This carries everything in a quadcopter, stands on the floor and keeps 12 mm fingertips off the blades. Bumps: 20 N. Yearly: 200,000. Millimetres; origin on the floor under the hub.

- Motors: Ø6×15, base z 11, at (±22.5, ±22.5), leads below; blades Ø36, z 31.6.
- Cell: 25×17×7.5, base z 6.
- Board: 26 square, base z 18.5, Ø1.3 holes at ±(11.2, 11.2).
- Hub cover: lands at z 21.5; bosses end at z 19.2, radius 23.6, diagonals.
- Cage: lands at z 31.5, radius 55; bosses at radius 53.3, diagonals; paired Ø1.4 sockets there on X and Y, 6 apart.
- Both bosses take 1.4×7 screws from below.
- Lamp sleeves, ±Y: Ø4.8, radius 43.2–52.2, z 24; Ø1.3 lug below, radius 47; barbs 5.9 across, radius 47–48.4, top z 25.3.
- Switch knob: +X, z 16.5. Socket nose: Ø3.1, −X, z 15.9.
- Through the floor: Ø4.8 tube at (−4.5, −11.4); receiver 5.5 wide, y 2.6–11.8.

One ABS moulding replaces a stack of brackets, and 200,000 a year pays for its steel mould. The cell sets the cup: its rounded corners reach 14.4 mm from the axis, in a room of 15.1 mm radius. Ribs with sloping tops guide it onto a 1.5 mm floor. Four posts seat the board, and two carry pointed pins.

Each motor stands in a pod that ends in a foot. The bore is 6.2 mm, with three ribs that grip at 5.9 mm; a slit lets the pod spring open and passes the leads.

Three rings at radii of 26.5, 36 and 46 mm leave gaps of 9.2 mm at most. Eight spokes, 3.3 mm wide, tie them to the hub and rim, and a keel stiffens each motor spoke where it leaves its pod. The sleeve holders are pairs of cheeks with windows open below, so the mould needs no slide there. The −X window narrows to a cradle 0.15 mm clear of the socket's nose.

The part in FreeCAD (millimetres):

```python
"""Lower frame."""

import math
import FreeCAD as App
import Part
from FreeCAD import Vector

RADIUS = 55
WALL, DRAFT = 0.9, 1.5
PLAY = 0.2
SEAM_Z = 31.5  # the cage stands on the frame here
DECK_Z = 21.5  # the cover stands on the frame here
ROTOR_PITCH = 45
ARM = ROTOR_PITCH / math.sqrt(2)
DIAGONALS = (45, 135, 225, 315)
QUARTERS = (0, 90, 180, 270)
SENSED = (270, 90)  # the holders that carry an emitter
RIM_FIX_R = 53.3  # circle of the rim's screws and pegs
PEG_D, PEG_H, PEG_GAP = 1.2, 2.2, 6  # pairs of pegs locate the cage
SCREW_HEAD_D = 2.7
PILOT_D = 1.1
CLEAR_D = 1.6
PILOT_STRAIGHT = 3.1
LEAD_IN = 0.3
RIM_SCREW_Z = 28.7
ARM_SCREW_R, BOSS_MEET_Z = 23.6, 19.2
RIM_IN_R, RIM_OUT_R, RIM_Z = 53, 54.2, 27.4
BOWL_R, BOWL_ARC = 8, 62  # the spokes curve up to the rim
GUARD_RINGS, GUARD_W = ((26.5, 1.1), (36, 1.8), (46, 1.8)), 1.1  # radius, depth; the outer two bear a catching finger
SPOKE_W, SPOKE_H, GROOVE_W = 3.3, 1.8, 1.3
KEEL_W, KEEL_H, KEEL_R = 1.2, 2, 44  # a keel blends each motor spoke into its pod
RIM_BOSS_D, RIM_BOSS_Z, RIM_BOSS_SLANT = 4.8, 24.4, 42
HUB_R, ARM_W, ARM_BLEND, ARM_Z = 16.8, 7.4, 8, 16.5
CUP_R, CUP_Z, CUP_EDGE = 16, 4.5, 1.2
FLOOR_T = 1.5  # the cup's floor is stiff, and carries the cell clear of the receiver in a fall
BED_PITCH, BED_L, BED_H, BED_T = 18.6, (3.4, 6), 3.5, 1.1  # ribs round the cell
CELL_PLAY, BED_LEAD = (1.4, 1), (0.55, 1.5)  # room for the largest pouch, and the ribs' lead-in
FLOOR_PLAY, FLOOR_LEAD = (0.3, 0.5), (0.6, 0.5)  # a side, round tube and receiver, and their funnels
FLARE_Z, FLARE_R = 10, 21.5
POD_D, POD_NOSE_Z, POD_SLIT, POD_STRAP = 8.4, 6.2, 1.8, 2.6
FOOT_D = 2.5
POD_RIBS, POD_RIB_W, POD_GRIP = 3, (0.55, 0.3), 0.1  # straight ribs grip the motor and spring the slit pod open
HOLDER_W, HOLDER_IN_R, HOLDER_Z = 7.4, 44.7, 27.6
WEB_R, CHEEK_FOOT_R = 41, 43.5  # a web as deep as the spoke carries each holder's cheeks
HOOD_IN_R, HOOD_Z = 52.5, 25.4
CHEEK_T = 1.1
CHEEK_WINDOW = (46.5, 49, 25.5)  # from, to, top
BAY_R, BAY_W, SILL_Z = 18.1, 5.0, 14  # windows of switch and socket
CRADLE_PLAY = 0.15  # a side, round the socket's nose
MARK_Z, MARK_ANGLE, MARK_SIZE, MARK_LINE, MARK_H = 12.2, 10, 2.2, 0.5, 0.15
POST_AT, POST_D, PIN_D, PIN_H, PIN_TIP = 11.2, 2.4, 1.1, 3, 0.8  # the board's seats and locating pins
MOTOR_D = 6
MOTOR_Z = 11
BLADE = ((1, 2.2, 28), (3, 2.9, 28), (6, 4.7, 24), (10, 6.2, 19), (14, 6.4, 14), (16.4, 5.8, 11), (17.5, 4.4, 10), (18, 2.2, 10))  # radius, chord, pitch
TIP_GAP = 2
BOARD_W = 26
BOARD_Z = 18.5
PIN_CORNERS = (45, 225)
EDGE_ROW = 11.6  # the wire holes stand along the board's edges
EYE_PITCH = 2.54
DOWN_AT = (-4.5, -11.4)  # beside the receiver's line of sight to the front
JACK_DROP = 2.6
NOSE_D = 3.1
CELL_SIZE = (25, 17, 7.5)
CELL_Z = CUP_Z + FLOOR_T
SLEEVE_R = 43.2
LUG_D, LUG_AT = 1.3, 3.8
TUBE_D = 4.8
EYE_SIZE = (5, 6.95, 2.8)
EYE_BEND = 2
LEG = 0.45
SLOPE = math.tan(math.radians(DRAFT))
AXIS = Vector(0, 0, 1)


def polar(r, angle, z=0.0, across=0.0):
    """A point r out along that direction, and across to the left of it."""
    c, s = math.cos(math.radians(angle)), math.sin(math.radians(angle))
    return Vector(r * c - across * s, r * s + across * c, z)


def spots(r, angles, z, across=(0,)):
    return [App.Placement(polar(r, a, z, t), App.Rotation(AXIS, a)) for a in angles for t in across]


def copies(shape, places):
    return [shape.transformed(place.toMatrix()) for place in places]


def line(a, b):
    return Part.LineSegment(a, b).toShape()


def arc(a, b, c):
    return Part.Arc(a, b, c).toShape()


def path(points, rounded={}):
    """Edges through the points; rounded holds the radii of corners, by their index."""
    edges, start = [], points[0]
    for i, corner in enumerate(points[1:], 1):
        if i not in rounded:
            edges.append(line(start, corner))
            start = corner
            continue
        radius = rounded[i]
        back, on = (start - corner).normalize(), (points[i + 1] - corner).normalize()
        half = back.getAngle(on) / 2
        first, last = corner + back * (radius / math.tan(half)), corner + on * (radius / math.tan(half))
        middle = corner + (back + on).normalize() * (radius / math.sin(half) - radius)
        edges += [line(start, first), arc(first, middle, last)]
        start = last
    return edges


def outline(points, rounded={}):
    return Part.Wire(path(list(points) + [points[0]], rounded))


def turned(points, rounded={}):
    """The solid of revolution of a section given by radius and height."""
    section = Part.Face(outline([Vector(r, 0, z) for r, z in points], rounded))
    return section.revolve(Vector(), AXIS, 360)


def slab(points, half):
    """A side view in X and Z, made half thick to each side."""
    side = Part.Face(outline([Vector(x, -half, z) for x, z in points]))
    return side.extrude(Vector(0, 2 * half, 0))


def drafted(points, z0, z1, draft):
    """A prism on a convex plan at z0, drafted toward z1."""
    inset = abs(z1 - z0) * math.tan(math.radians(draft))
    plan = [Vector(x, y, z0) for x, y in points]
    end = []
    for i, corner in enumerate(plan):
        back, on = (plan[i - 1] - corner).normalize(), (plan[(i + 1) % len(plan)] - corner).normalize()
        end.append(corner + (back + on).normalize() * (inset / math.sin(back.getAngle(on) / 2)) + Vector(0, 0, z1 - z0))
    return Part.makeLoft([outline(plan), outline(end)], True, True)


def block(x0, x1, width, z0, z1, draft):
    """A drafted block astride the X axis."""
    return drafted([(x0, -width / 2), (x1, -width / 2), (x1, width / 2), (x0, width / 2)], z0, z1, draft)


def trim(shape, point, normal):
    """What lies on the normal's side of a plane."""
    return shape.common(Part.makeCylinder(50, 50, point, normal))


def post(d, z0, z1, draft=0.5):
    """A drafted round post that is d across at its free end z1."""
    root = d / 2 + abs(z1 - z0) * math.tan(math.radians(draft))
    return Part.makeCone(root, d / 2, abs(z1 - z0), Vector(0, 0, z0), Vector(0, 0, z1 - z0))


def pilot(d, z0, z1):
    """A hole from z0 to z1, with a lead-in at z0; a deep one tapers beyond its straight length."""
    way, beyond = math.copysign(1, z1 - z0), abs(z1 - z0) - PILOT_STRAIGHT
    end = [(d / 2, z0 + way * PILOT_STRAIGHT), (PILOT_D / 4, z1)] if beyond > 0 else [(d / 2, z1)]
    return turned([(0, z0), (d / 2 + 0.2, z0), (d / 2, z0 + way * LEAD_IN), *end, (0, z1)])


def star_plan(z, inset):
    hub, half, blend, end = HUB_R - inset, ARM_W / 2 - inset, ARM_BLEND + inset, ARM - 0.5
    out = math.sqrt((hub + blend) ** 2 - (half + blend) ** 2)  # the blends' centres
    lean = math.degrees(math.atan2(half + blend, out))
    turn = math.radians(225 + lean / 2)
    mid_r, mid_across = out + blend * math.cos(turn), half + blend + blend * math.sin(turn)
    edges = []
    for a in DIAGONALS:
        edges += [
            arc(polar(hub, a - lean, z), polar(mid_r, a, z, -mid_across), polar(out, a, z, -half)),
            line(polar(out, a, z, -half), polar(end, a, z, -half)),
            arc(polar(end, a, z, -half), polar(end + half, a, z), polar(end, a, z, half)),
            line(polar(end, a, z, half), polar(out, a, z, half)),
            arc(polar(out, a, z, half), polar(mid_r, a, z, mid_across), polar(hub, a + lean, z)),
            arc(polar(hub, a + lean, z), polar(hub, a + 45, z), polar(hub, a + 90 - lean, z)),
        ]
    return Part.Wire(edges)


def star(z0, z1, inset=0.0):
    """The hub with its four arms, widest at z0 and drafted toward z1."""
    return Part.makeLoft([star_plan(z0, inset), star_plan(z1, inset + abs(z1 - z0) * SLOPE)], True, True)


def hub_body(inset=0.0):
    """The battery cup flaring into the four arms; with inset, the room inside it."""
    floor, top = CUP_Z + FLOOR_T * inset / WALL, DECK_Z + inset
    knee = (CUP_R - inset + (FLARE_Z - CUP_Z) * SLOPE, FLARE_Z + 0.4 * inset)
    body = turned([(0, floor), (CUP_R - inset, floor), knee, (FLARE_R - 0.45 * inset, ARM_Z + inset),
                   (ARM + 5, ARM_Z + inset), (ARM + 5, top), (0, top)], {1: max(CUP_EDGE - inset, 0.4)})
    return body.common(star(DECK_Z, CUP_Z - 1, inset))


def pod():
    """A motor pod with its rounded nose and its foot."""
    waist = POD_D / 2 - (DECK_Z - MOTOR_Z) * math.tan(math.radians(1))
    points = [Vector(r, 0, z) for r, z in ((FOOT_D / 2 + 0.05, POD_NOSE_Z), (FOOT_D / 2 - 0.05, 0), (0, 0), (0, DECK_Z), (POD_D / 2, DECK_Z), (waist, MOTOR_Z))]
    # The nose runs on tangentially from the pod's side
    chord = points[0] - points[-1]
    way = ((points[-1] - points[-2]).normalize() + Vector(chord).normalize()).normalize()
    middle = points[-1] + way * (chord.Length ** 2 / 2 / way.dot(chord))
    section = Part.Wire(path(points, {1: 0.7}) + [arc(points[-1], middle, points[0])])
    return Part.Face(section).revolve(Vector(), AXIS, 360)


def pod_room():
    """The motor's seat, the room for its leads below it, and their slit toward the hub (-X)."""
    crest, bore, well = (MOTOR_D - POD_GRIP) / 2, (MOTOR_D + PLAY) / 2, MOTOR_D / 2 - 0.6
    sections = []
    for z, r, width in ((MOTOR_Z, crest, POD_RIB_W[0]), (DECK_Z - 2, crest, POD_RIB_W[1]), (DECK_Z - 0.5, bore + 0.2, POD_RIB_W[1] - 0.05)):
        sections.append(outline([Vector(r, -width / 2, z), Vector(r + WALL, -width / 2, z), Vector(r + WALL, width / 2, z), Vector(r, width / 2, z)]))
    rib = Part.makeLoft(sections, True, True)
    room = turned([(0, POD_NOSE_Z + 2), (well - 0.05, POD_NOSE_Z + 2), (well, MOTOR_Z), (bore, MOTOR_Z),
                   (bore + 0.12, DECK_Z - 0.4), (bore + 0.3, DECK_Z), (0, DECK_Z)])
    room = room.cut(copies(rib, spots(0, [i * 360 / POD_RIBS for i in range(POD_RIBS)], 0)))
    depth = MOTOR_Z - POD_NOSE_Z
    leads = Part.makeCone(well - 0.15, well - 0.15 - depth * math.tan(math.radians(0.5)), depth, Vector(0, 0, MOTOR_Z), Vector(0, 0, -1))
    leads = leads.cut(block(-POD_STRAP / 2, POD_STRAP / 2, POD_D, MOTOR_Z, POD_NOSE_Z, -0.5))
    slit = block(-POD_D / 2 - 0.2, -POD_STRAP / 2 - 0.3, POD_SLIT + 0.2, DECK_Z, POD_NOSE_Z, 0.5)
    return room.fuse([leads, slit])


def hanging_section(top, across, width, depth, angle, radius):
    """A trapezoid below its top's middle, with rounded lower corners."""
    foot, down = width / 2 - depth / math.tan(math.radians(angle)), Vector(0, 0, -depth)
    return Part.Face(outline([top - across * (width / 2), top - across * foot + down, top + across * foot + down, top + across * (width / 2)],
                             {1: radius, 2: radius}))


def spoke_section(x):
    """The solid section of a spoke at x, its top on the deck."""
    return hanging_section(Vector(x, 0, DECK_Z), Vector(0, 1, 0), SPOKE_W, SPOKE_H, 86, 0.5)


def groove(start, end):
    depth = SPOKE_H - WALL
    a, b = start + GROOVE_W / 2, end - GROOVE_W / 2
    slots = []
    for z, r in ((DECK_Z, GROOVE_W / 2), (DECK_Z - depth, GROOVE_W / 2 - depth * math.tan(math.radians(3)))):
        slots.append(Part.Wire([
            line(Vector(a, -r, z), Vector(b, -r, z)),
            arc(Vector(b, -r, z), Vector(b + r, 0, z), Vector(b, r, z)),
            line(Vector(b, r, z), Vector(a, r, z)),
            arc(Vector(a, r, z), Vector(a - r, 0, z), Vector(a, -r, z)),
        ]))
    return Part.makeLoft(slots, True, True)


def motor_spoke():
    """From the pod out and up to the rim, with the boss of a rim screw; along +X."""
    bend, root, under = RIM_IN_R - BOWL_R, ARM + MOTOR_D / 2, DECK_Z - SPOKE_H
    keel = block(root, KEEL_R + 2, KEEL_W, under + 0.2, under - KEEL_H - 0.3, 2)
    keel = trim(keel, Vector(KEEL_R, 0, under), Vector(-KEEL_H, 0, KEEL_R - root))
    straight = spoke_section(bend).extrude(Vector(root - 0.5 - bend, 0, 0))
    bowl = spoke_section(bend).revolve(Vector(bend, 0, DECK_Z + BOWL_R), Vector(0, -1, 0), BOWL_ARC)
    slant = math.radians(RIM_BOSS_SLANT)
    boss = trim(post(RIM_BOSS_D - 0.1, SEAM_Z, RIM_BOSS_Z - 3), Vector(0, 0, RIM_BOSS_Z), Vector(-math.sin(slant), 0, math.cos(slant)))
    spoke = straight.fuse([keel, bowl, boss.translated(Vector(RIM_FIX_R, 0, 0))])
    return spoke.cut(post(2 * (ARM + BLADE[-1][0] + TIP_GAP), SEAM_Z + 1, RIM_SCREW_Z + 0.8, DRAFT))


def cheek_underside():
    """What lies under a holder's cheek, window included."""
    near, far, top = CHEEK_WINDOW
    return slab([(near, DECK_Z), (near + 0.1, top), (far - 0.1, top), (far, DECK_Z + 0.3), (RADIUS + 1, HOOD_Z + 2.2), (RADIUS + 1, ARM_Z), (near, ARM_Z)], HOLDER_W)


def sensor_spoke():
    """From the hub to a sensor holder: two cheeks on a web, and a hood under the rim; along +X."""
    end = SLEEVE_R + LUG_AT + SPOKE_W / 2
    cheek = block(CHEEK_FOOT_R - 1, RIM_IN_R + 0.6, CHEEK_T + 0.05, DECK_Z, HOLDER_Z, 0.6)
    cheek = trim(cheek, Vector(CHEEK_FOOT_R, 0, DECK_Z), Vector(HOLDER_Z - DECK_Z, 0, CHEEK_FOOT_R - HOLDER_IN_R))
    cheek = cheek.cut(cheek_underside())
    near, half = CHEEK_WINDOW[0], HOLDER_W / 2 + 0.1
    flank = [(near, half), (CHEEK_FOOT_R - 0.2, half), (WEB_R, SPOKE_W / 2 - 0.6)]
    web = drafted(flank + [(x, -y) for x, y in flank[::-1]], DECK_Z, DECK_Z - SPOKE_H, 2)
    hood = slab([(HOOD_IN_R, HOOD_Z), (RIM_OUT_R, HOOD_Z), (RIM_OUT_R + 0.1, SEAM_Z), (HOOD_IN_R + 0.1, SEAM_Z)], HOLDER_W / 2 + 0.15)
    peg = post(PEG_D, SEAM_Z, SEAM_Z + PEG_H - 0.3)
    peg = peg.fuse(Part.makeCone(PEG_D / 2, PEG_D / 2 - 0.2, 0.3, Vector(0, 0, SEAM_Z + PEG_H - 0.3)))
    parts = [web, hood]
    for side in (1, -1):
        parts.append(cheek.translated(Vector(0, side * (HOLDER_W - CHEEK_T) / 2, 0)))
        parts.append(peg.translated(Vector(RIM_FIX_R, side * PEG_GAP / 2, 0)))
    return spoke_section(HUB_R - WALL).extrude(Vector(end - HUB_R + WALL, 0, 0)).fuse(parts)


def switch_window():
    """Open to the top behind its bridge; along +X."""
    return block(BOARD_W / 2, BAY_R, BAY_W + 0.2, DECK_Z, SILL_Z, 1)


def socket_window():
    """The same window toward -X, narrowing to a cradle that takes the plug's side loads off the board."""
    r, axis = NOSE_D / 2 + CRADLE_PLAY, BOARD_Z - JACK_DROP
    flank = [(r, axis), (r + 0.05, axis + r), (BAY_W / 2 - 0.1, DECK_Z - SPOKE_H), (BAY_W / 2, DECK_Z)]
    points = [Vector(0, y, z) for y, z in flank + [(-y, z) for y, z in flank[::-1]]]
    section = Part.Wire(path(points) + [arc(points[-1], Vector(0, 0, axis - r), points[0])])
    room = Part.Face(section).extrude(Vector(-BAY_R - 1, 0, 0))
    return room.common(switch_window().rotated(Vector(), AXIS, 180))


def switch_marks():
    """A raised ring under the knob's off end (-Y) and a bar under its on end."""
    height = HUB_R - CUP_R - (DECK_Z - MARK_Z) * SLOPE + MARK_H
    out = Vector(1, 0, 0)
    ring = Part.makeCylinder(MARK_SIZE / 2, height, Vector(), out).cut(Part.makeCylinder(MARK_SIZE / 2 - MARK_LINE, height, Vector(), out))
    bar = Part.makeBox(height, MARK_LINE, MARK_SIZE, Vector(0, -MARK_LINE / 2, -MARK_SIZE / 2))
    return copies(ring, spots(CUP_R, (-MARK_ANGLE,), MARK_Z)) + copies(bar, spots(CUP_R, (MARK_ANGLE,), MARK_Z))


def bays():
    """The deck round the windows of switch and socket."""
    depth = SPOKE_H - 0.2
    plans = []
    for z, inset in ((DECK_Z, 0), (DECK_Z - depth, depth * SLOPE)):
        near, far, half = HUB_R - WALL + inset, BAY_R + 1 - inset, BAY_W / 2 + 1.1 - inset
        plans.append(outline([Vector(near, -half, z), Vector(far, -half, z), Vector(far, half, z), Vector(near, half, z)], {1: 1 - inset, 2: 1 - inset}))
    return copies(Part.makeLoft(plans, True, True), spots(0, (0, 180), 0))


def spoke_cuts():
    """The grooves along the eight spokes, and the holes for the sleeves' lugs."""
    return (copies(groove(HUB_R - 3, WEB_R - 1), spots(0, SENSED, 0)) + copies(groove(BAY_R + 1.2, WEB_R - 1), spots(0, (0, 180), 0))
            + copies(groove(WEB_R - 1, HOLDER_IN_R), spots(0, DIAGONALS, 0))
            + copies(pilot(LUG_D + PLAY, DECK_Z, DECK_Z - SPOKE_H), spots(SLEEVE_R + LUG_AT, QUARTERS, 0)))


def rim_screw_holes():
    """Counterbored from below."""
    hole = post(SCREW_HEAD_D + PLAY, DECK_Z - 1, RIM_SCREW_Z).fuse(post(CLEAR_D, RIM_SCREW_Z, SEAM_Z))
    return copies(hole, spots(RIM_FIX_R, DIAGONALS, 0))


def floor_holes():
    """The tube's round hole and the receiver's oblong one, each under a funnel that ends at the cup's wall."""
    (wide, deep), bore = FLOOR_LEAD, TUBE_D / 2 + FLOOR_PLAY[0]
    width, length = 2 * EYE_PITCH + LEG + 2 * FLOOR_PLAY[1], EYE_SIZE[1] + EYE_BEND + 2 * FLOOR_PLAY[1]
    stations = ((CUP_Z, 0), (CELL_Z - deep, 0.01), (CELL_Z, wide), (CELL_Z + 1, wide + SLOPE))
    tube = turned([(0, CUP_Z), *((bore + more, z) for z, more in stations), (0, CELL_Z + 1)])
    middle = EDGE_ROW + FLOOR_PLAY[1] + 0.2 - length / 2
    sections = []
    for z, more in stations:
        x, y = width / 2 + more, length / 2 + 0.2 + more
        points = [Vector(0, middle - y, z), Vector(x, middle - y, z), Vector(x, middle + y, z), Vector(-x, middle + y, z), Vector(-x, middle - y, z)]
        sections.append(outline(points, {i: 0.4 + more for i in (1, 2, 3, 4)}))
    receiver = Part.makeLoft(sections, True, True)
    cup = Part.makeCone(CUP_R - WALL - 0.05, CUP_R - WALL, 2 * WALL + 1, Vector(0, 0, CUP_Z))
    return [receiver.common(cup), tube.translated(Vector(DOWN_AT[0], DOWN_AT[1], 0)).common(cup)]


def bed_rib(length):
    """A rib on the floor; the cell lies toward -X of it, and slides in down its sloping top."""
    return trim(block(0, BED_T, length, 0, BED_H, 0.5), Vector(BED_LEAD[0], 0, BED_H), Vector(BED_LEAD[1], 0, -BED_LEAD[0]))


def make_frame():
    # Three guard rings and the rim
    rings = [hanging_section(Vector(r, 0, DECK_Z), Vector(1, 0, 0), GUARD_W, depth, 88, 0.35).revolve(Vector(), AXIS, 360) for r, depth in GUARD_RINGS]
    rings.append(turned([(RIM_IN_R - 0.05, RIM_Z), (RIM_OUT_R - 0.2, RIM_Z), (RIM_OUT_R, SEAM_Z), (RIM_IN_R + 0.05, SEAM_Z)], {1: 0.35}))
    frame = hub_body().fuse(rings)
    frame = frame.fuse(copies(motor_spoke(), spots(0, DIAGONALS, 0)))
    frame = frame.fuse(copies(sensor_spoke(), spots(0, QUARTERS, 0)))
    frame = frame.fuse(bays())
    frame = frame.fuse(switch_marks())
    frame = frame.cut(hub_body(WALL))
    frame = frame.fuse(copies(pod(), spots(ARM, DIAGONALS, 0)))
    frame = frame.cut(copies(pod_room(), spots(ARM, DIAGONALS, 0)))
    frame = frame.cut([switch_window(), socket_window()] + floor_holes() + spoke_cuts() + rim_screw_holes())
    # Bosses in the arms, for the cover's screws
    places = spots(ARM_SCREW_R, DIAGONALS, 0)
    frame = frame.fuse(copies(post(CLEAR_D + 2 * WALL, ARM_Z + WALL, BOSS_MEET_Z), places))
    frame = frame.cut(copies(Part.makeCylinder(CLEAR_D / 2, BOSS_MEET_Z - ARM_Z, Vector(0, 0, ARM_Z)), places))
    # Four posts carry the board; two have a pointed pin, which finds its hole before the board squeezes the foam between it and the cell
    room = hub_body(WALL / 2)
    frame = frame.fuse([seat.common(room) for seat in copies(post(POST_D, CUP_Z, BOARD_Z), spots(POST_AT * math.sqrt(2), DIAGONALS, 0))])
    pin = post(PIN_D - 0.05, BOARD_Z, BOARD_Z + PIN_H - PIN_TIP)
    pin = pin.fuse(Part.makeCone((PIN_D - 0.05) / 2, 0.2, PIN_TIP, Vector(0, 0, BOARD_Z + PIN_H - PIN_TIP)))
    frame = frame.fuse(copies(pin, spots(POST_AT * math.sqrt(2), PIN_CORNERS, 0)))
    # Ribs on the floor bed the cell
    ribs = copies(bed_rib(BED_L[0]), spots((CELL_SIZE[1] + CELL_PLAY[1]) / 2, QUARTERS[1::2], CELL_Z, (-BED_PITCH / 2, BED_PITCH / 2)))
    ribs += copies(bed_rib(BED_L[1]), spots((CELL_SIZE[0] + CELL_PLAY[0]) / 2, QUARTERS[0::2], CELL_Z))
    return frame.fuse(ribs).removeSplitter()


result = make_frame()
Part.show(result)
```
